- Carries an upright servo motor inside a robot's base and lets a fitter set the tension of its toothed belt.
- Datum: the motor's axis. The motor has a 60 mm square face with a pilot 50 mm across and 3 mm high, and four M4 threads on a 70 mm circle, at its corners.
- The base offers two flat ledges that face down, one on each side, 64 mm apart. Their four M4 threads, 9.5 mm deep, lie 39 mm to the sides and 9 mm before and behind the axis.
- The base's side walls stand 49.5 mm from the axis.
- The belt runs from 8.5 mm above the motor's face, and pulls with up to 170 N toward the reducer.
- The motor must move 2 mm toward the reducer to free the belt, and a little the other way to tighten it.
- Oil-free, closed space; 300 a year.

A flat plate does the whole job: it bridges the ledges, and the motor hangs from it. I cut it by laser from 4 mm S235 and zinc plate it. All its features are through-cuts, so there is no machining.

The centre hole is 50.3 mm, a free fit on the pilot. Four 4.5 mm holes take the motor's screws. Four slots, 4.5 mm wide, let the plate slide 2 mm toward the reducer and 0.5 mm away. They are in the plate, so the casting needs only plain threads.

Four M4 screws at some 2 kN each hold 4 x 2,000 x 0.15 = 1,200 N by friction, against the belt's 170 N.

The outline wraps the eight screw places, about 60 x 91 mm, and clears the walls by 4 mm. At 4 mm thick, low button heads on the motor's screws still pass under the belt with over 2 mm to spare.

CAD program (CadQuery, mm):

```python
"""J1 motor plate."""

import math
import cadquery as cq

CLEARANCE = {2: 2.4, 2.5: 2.9, 3: 3.4, 4: 4.5, 5: 5.5, 6: 6.6, 8: 9, 10: 11}
LARGE = dict(circle=70, screw=4, pilot=50)


def polar(r, degrees, about=(0, 0)):
    return about[0] + r * math.cos(math.radians(degrees)), about[1] + r * math.sin(math.radians(degrees))


def circle_of(d, count, start=None, about=(0, 0)):
    """A bolt circle, straddling the axes unless start says otherwise."""
    return [polar(d / 2, (180 / count if start is None else start) + 360 * k / count, about) for k in range(count)]


def four(u, v, about=(0, 0)):
    return [(about[0] + a * u, about[1] + b * v) for a, b in ((1, 1), (-1, 1), (-1, -1), (1, -1))]


PLATE = dict(motor=LARGE, thick=4, slots=four(9, 39))
SLOT = 2  # a motor slides so far to slacken its belt


def outline(circles):
    """A closed wire that runs anticlockwise round circles (u, v, r) and along their tangents."""
    normals = [math.atan2(vb - va, ub - ua) - math.acos((ra - rb) / math.hypot(ub - ua, vb - va))
               for (ua, va, ra), (ub, vb, rb) in zip(circles, circles[1:] + circles[:1])]
    path = cq.Workplane("XY")
    for k, (u, v, r) in enumerate(circles):
        sweep = (normals[k] - normals[k - 1]) % math.tau
        start, middle, end = (polar(r, math.degrees(normals[k - 1] + sweep * t), (u, v)) for t in (0, 0.5, 1))
        path = path.lineTo(*start) if k else path.moveTo(*start)
        path = path.threePointArc(middle, end)
    return path.close()


motor, thick = PLATE["motor"], PLATE["thick"]
screws = circle_of(motor["circle"], 4)
screw_hole = CLEARANCE[motor["screw"]]

# A motor slides along +x in its slots to slacken its belt; the slots are in the plate that moves with it.
slots = [(u - SLOT / 2 + 0.25, v) for u, v in PLATE["slots"]]

lobes = [(*q, motor["screw"] + 1.5) for q in screws] + [(*q, motor["screw"] + 2.5) for q in slots]
lobes.sort(key=lambda c: math.atan2(c[1], c[0]))

plate = outline(lobes).extrude(thick)
pilot = cq.Workplane("XY").circle((motor["pilot"] + 0.3) / 2).extrude(thick)
screw_holes = cq.Workplane("XY").pushPoints(screws).circle(screw_hole / 2).extrude(thick)
screw_slots = cq.Workplane("XY").pushPoints(slots).slot2D(SLOT + 0.5 + screw_hole, screw_hole).extrude(thick)

result = plate.cut(pilot).cut(screw_holes).cut(screw_slots)
```
